This is the body of a greeting robot's right hand, 60 a year for indoor use: it joins five finger drives to a wrist that turns 80° each way with up to 2 N·m, and holds 0.2 kg. From the centre of the wrist hub's lower face, with x forward, y outboard and z up, the Ø32 hub has a hollow Ø10.8 cable nose standing 5 mm proud, M3 screw holes at x ±9 and a 3 mm pin standing 4 mm proud on the same radius, at 45° forward and inboard, and the forearm's cuff leaves 38 mm round the axis. Four knuckles lie at z -94, x ±11 and ±33, and the thumb's at (52, -30, -64), pointing along (0.76, -0.50, -0.42) and hinged about (-0.25, -0.81, 0.53); each drive is a Ø12 barrel 10 mm wide with a 10 x 12 mm body and motor reaching 32 mm back and an M2 thread 13 mm from its axis, carries a finger that needs a 10 mm radius, and slips at 0.3 N·m.

Five pockets, one of them skewed, with cable room behind them make a shape that only printing gives in one piece. I use PA12, left unpainted.

The palm grows from a 56 mm wide wrist to 92 mm across the knuckles. Its wall is 2.5 mm, but 5 mm at the wrist. The knuckle end stays solid and is slotted 10.5 x 12.4 mm for each drive, with a recess for an M2 screw from the inner face. A 10.5 mm radius is cleared round every knuckle, and a separate boss carries the thumb.

Nylon creeps under screw heads, so the two wrist holes are sized for 5 mm brass sleeves that take the clamping force. An 11 mm bore sits on the hub's nose, and a 3 mm hole fits its pin; at 2 N·m the pin presses with 2/0.009 = 222 N on 3 x 4 mm, or 19 MPa. That hole is drilled after printing, as it would come out small.

Two 7.6 mm ways from below let a driver reach the wrist screws before the finger drives go in.

The model, in CadQuery:

```python
"""Right palm, built as the left one and mirrored. The centre of the wrist hub's lower face lies at (0, -26, -566); x is forward, z up, and y points inboard."""

import math
import cadquery as cq

X = cq.Vector(1, 0, 0)
ARM_Y = 26
WRIST_Z = -566
KNUCKLE_Z = -660
PALM = ((-651, -45, 45, 14, 38, 5, 5), (-636, -46, 46, 9, 42, 3.6, 3.6), (-612, -42, 42, 4, 46, 2.7, 2.7),
        (-586, -32, 32, 1, 50, 2.2, 2.2), (WRIST_Z, -28, 28, 0, 52, 2, 2))
PALM_SEAM_Z = -640
PLATE = 5


def polar(radius, angles):
    return [(radius * math.cos(math.radians(a)), radius * math.sin(math.radians(a))) for a in angles]


HORN_R = 9
CABLE_BORE = 11
HORN_SCREWS = polar(HORN_R, (0, 180))
HORN_PIN = polar(HORN_R, [45])
HORN_PIN_HOLE = 3.02
LIMITER_D = 5
FINGER_PITCH = 22
THUMB = (cq.Location(cq.Plane(origin=(52, -4, -630), xDir=(0.42, 0, 0.76), normal=(-0.76, 0.5, 0.42)))
         * cq.Location((0, 0, 0), (0, 0, 1), -70))
DIGITS = {"index": cq.Location((1.5 * FINGER_PITCH, ARM_Y, KNUCKLE_Z)), "middle": cq.Location((0.5 * FINGER_PITCH, ARM_Y, KNUCKLE_Z)),
          "ring": cq.Location((-0.5 * FINGER_PITCH, ARM_Y, KNUCKLE_Z)), "little": cq.Location((-1.5 * FINGER_PITCH, ARM_Y, KNUCKLE_Z)),
          "thumb": THUMB}


def even(rows, count):
    """Rows at even steps, on curves that pass through the given ones and never overshoot them."""
    steps = [math.hypot(b[0] - a[0], max(abs(v - u) for u, v in zip(a[1:5], b[1:5]))) for a, b in zip(rows, rows[1:])]
    rates = [[(v - u) / h for u, v in zip(a, b)] for a, b, h in zip(rows, rows[1:], steps)]
    slopes = [rates[0], *([2 * p * q / (p + q) if p * q > 0 else 0 for p, q in zip(a, b)] for a, b in zip(rates, rates[1:])), rates[-1]]
    out = []
    for i in range(count):
        s, k = i * sum(steps) / (count - 1), 0
        while k < len(steps) - 1 and s > steps[k]:
            s, k = s - steps[k], k + 1
        t, h = s / steps[k], steps[k]
        out.append([(1 + 2 * t) * (1 - t) ** 2 * a + t * (1 - t) ** 2 * h * p + t * t * (3 - 2 * t) * b + t * t * (t - 1) * h * q
                    for a, b, p, q in zip(rows[k], rows[k + 1], slopes[k], slopes[k + 1])])
    return out


def half_section(row, side, count):
    """Evenly spaced points on the front (1) or back (-1) half of a row, counter-clockwise."""
    z, back, front, y0, y1, n_back, n_front = row
    deep, power = (front, n_front) if side > 0 else (back, n_back)
    half, fine = (y1 - y0) / 2, []
    for k in range(241):
        c, s = math.cos(k * math.pi / 240), math.sin(k * math.pi / 240) * (0 < k < 240)
        r = (abs(c) ** power + s ** power) ** (-1 / power)
        fine.append((deep * r * s, (y0 + y1) / 2 - side * half * r * c, z))
    run = [0]
    for a, b in zip(fine, fine[1:]):
        run.append(run[-1] + math.dist(a, b))
    points = []
    for k in range(count + 1):
        s = run[-1] * k / count
        i = min(sum(r <= s for r in run), 240) - 1
        a, b = cq.Vector(fine[i]), cq.Vector(fine[i + 1])
        points.append(a + (b - a) * ((s - run[i]) / (run[i + 1] - run[i])))
    return points


def slope(points, k):
    """The step from point to point along a row of points, at the k-th."""
    if k == 0:
        return points[1] * 2 - points[0] * 1.5 - points[2] * 0.5
    if k == len(points) - 1:
        return points[-1] * 1.5 - points[-2] * 2 + points[-3] * 0.5
    return (points[k + 1] - points[k - 1]) * 0.5


def skin(rows, inset=0, top=0, fine=(18, 12)):
    """A smooth solid along z through the rows; inset lies under the skin, top moves its upper end face up."""
    halves = []
    for way in (1, -1):
        grid = [half_section(row, way, fine[1]) for row in even(rows, fine[0])]
        columns, edges = list(zip(*grid)), []
        for i, line in enumerate(grid):
            points = []
            for k, p in enumerate(line):
                on_seam = k in (0, fine[1])
                along = X * (way if k == 0 else -way) if on_seam else slope(line, k)
                q = p - along.cross(slope(columns[k], i)).normalized() * inset
                points.append(cq.Vector(q.x, q.y, p.z if i == 0 else p.z + top if i == fine[0] - 1 else q.z))
            ways = [X * slope(points, k).x for k in (0, fine[1])]
            edges.append(cq.Edge.makeSpline(points, tangents=ways, parameters=list(range(fine[1] + 1)), scale=False))
        halves.append(edges)
    return cq.Workplane(obj=cq.Solid.makeLoft([cq.Wire.assembleEdges(pair) for pair in zip(*halves)]))


# across the back of the hand
seam = (
    cq.Workplane("XY", origin=(0, ARM_Y, PALM_SEAM_Z))
    .box(120, 60 - ARM_Y, 1, centered=(True, False, False))
    .cut(skin(PALM, 0.6))
)

thumb_boss = (
    cq.Workplane("XZ")
    .polyline([(0, 9), (12, 9), (13.5, 16), (16.5, 30), (15, 42), (0, 42)])
    .close()
    .revolve(360, (0, 0, 0), (0, 1, 0))
)

cavity = skin(PALM, 2.5, top=-PLATE).intersect(
    cq.Workplane("XY", origin=(0, ARM_Y, KNUCKLE_Z + 26)).box(200, 200, 100, centered=(True, True, False))
)

knuckle = (
    cq.Workplane("YZ", origin=(-(FINGER_PITCH + 4) / 2, 0, 0))
    .circle(10.5)
    .extrude(FINGER_PITCH + 4)
    .union(cq.Workplane("XY", origin=(0, 0, 20)).box(10.5, 12.4, 34))
    .union(cq.Workplane("XZ", origin=(0, -5, 13)).circle(1.2).extrude(6))
    .union(cq.Workplane("XZ", origin=(0, -8, 13)).circle(2.3).extrude(12))
)

left = skin(PALM).cut(seam).union(cq.Workplane(obj=thumb_boss.val().moved(THUMB))).cut(cavity)
for place in DIGITS.values():
    left = left.cut(cq.Workplane(obj=knuckle.val().moved(place)))

wrist_holes = (
    cq.Workplane("XY", origin=(0, ARM_Y, WRIST_Z))
    .circle(CABLE_BORE / 2)
    .pushPoints(HORN_SCREWS)
    .circle((LIMITER_D - 0.05) / 2)
    .pushPoints([(x, -y) for x, y in HORN_PIN])
    .circle(HORN_PIN_HOLE / 2)
    .extrude(-(PLATE + 1))
)
# the screws and their washers pass between the finger servos' walls
screw_passages = (
    cq.Workplane("XY", origin=(0, ARM_Y, KNUCKLE_Z))
    .pushPoints(HORN_SCREWS)
    .circle(7.6 / 2)
    .extrude(40)
)
left = left.cut(wrist_holes).cut(screw_passages)

result = left.mirror("XZ")
```
